- Closes the top of an electronics box on a bathroom chair, beside the sitter's arm.
- Datum: centre of the box's top.
- Box: 100 x 130 mm outside, corner radius 13 mm, walls 3 mm.
- Screws: M3 with 5.6 mm heads, into corner posts 10 mm in diameter, at 42.5 and 57.5 mm from the centre lines.
- Seal: a 1.5 mm sponge lies on the walls. Four stops at the screws stand 1 mm above the walls, and the lid must come down on them.
- An armrest tube passes 52 mm above the box's edge.
- Splashes, and an elbow or hand leaning on it.
- Twenty a year.

Twenty lids a year cannot pay for a mould, so the lid is printed from PA12 powder, which is tough and needs no draft. It is dyed black.

The plate is 3 mm thick and has the box's outline. Its flat underside lands on the four stops, which squeeze the sponge from 1.5 to 1 mm however hard the screws are driven. A lip 2 mm deep and 2 mm wide drops inside the walls with 0.3 mm of play. It centres the lid and reaches 1 mm below the walls' edge. The lip is left out round the corner posts.

Four raised panels, 32 x 47 mm and 2 mm high, stiffen the top against a leaning hand. They stop about 10 mm short of the screw heads. The lid's upper edge is rounded at 2 mm and the panels are chamfered, because a forearm may rub there. The 3.4 mm holes let the M3 screws find their threads.

CAD program (build123d, mm):

```python
"""Control lid."""

from build123d import *

SIDES = ENDS = (1, -1)
CORNERS = [(side, end) for side in SIDES for end in ENDS]
BOX_WALL, BOX_LID, BOX_BOSS_D, BOX_BOSS_IN = 3, 3, 10, 7.5
CONTROL_BOX = (100, 130, 64)
CONTROL_BOX_R = 13


def lid_screws(size):
    return [(side * (size[0] / 2 - BOX_BOSS_IN), end * (size[1] / 2 - BOX_BOSS_IN)) for side, end in CORNERS]


def box_lid(size, radius):
    """A lid with a lip that drops inside the walls."""
    width, length, _ = size
    inset = 2 * (BOX_WALL + 0.3)
    with BuildPart() as lid:
        with BuildSketch():
            RectangleRounded(width, length, radius)
        extrude(amount=BOX_LID)
        fillet(lid.faces().sort_by(Axis.Z)[-1].edges(), 2)
        with BuildSketch():
            Rectangle(width - inset, length - inset)
            Rectangle(width - inset - 4, length - inset - 4, mode=Mode.SUBTRACT)
            with Locations(*lid_screws(size)):
                Rectangle(2 * BOX_BOSS_D, 2 * BOX_BOSS_D, mode=Mode.SUBTRACT)
        extrude(amount=-2)
        with Locations(*lid_screws(size)):
            Hole(1.7)
    return lid.part


width, length, _ = CONTROL_BOX
with BuildPart() as lid:
    add(box_lid(CONTROL_BOX, CONTROL_BOX_R))
    with BuildSketch(Plane.XY.offset(BOX_LID)):  # four raised panels
        with GridLocations(width / 2 - 11, length / 2 - 11, 2, 2):
            RectangleRounded(width / 2 - 18, length / 2 - 18, 8)
    extrude(amount=2)
    chamfer(lid.faces().group_by(Axis.Z)[-1].edges(), 1.2)

result = lid.part
```
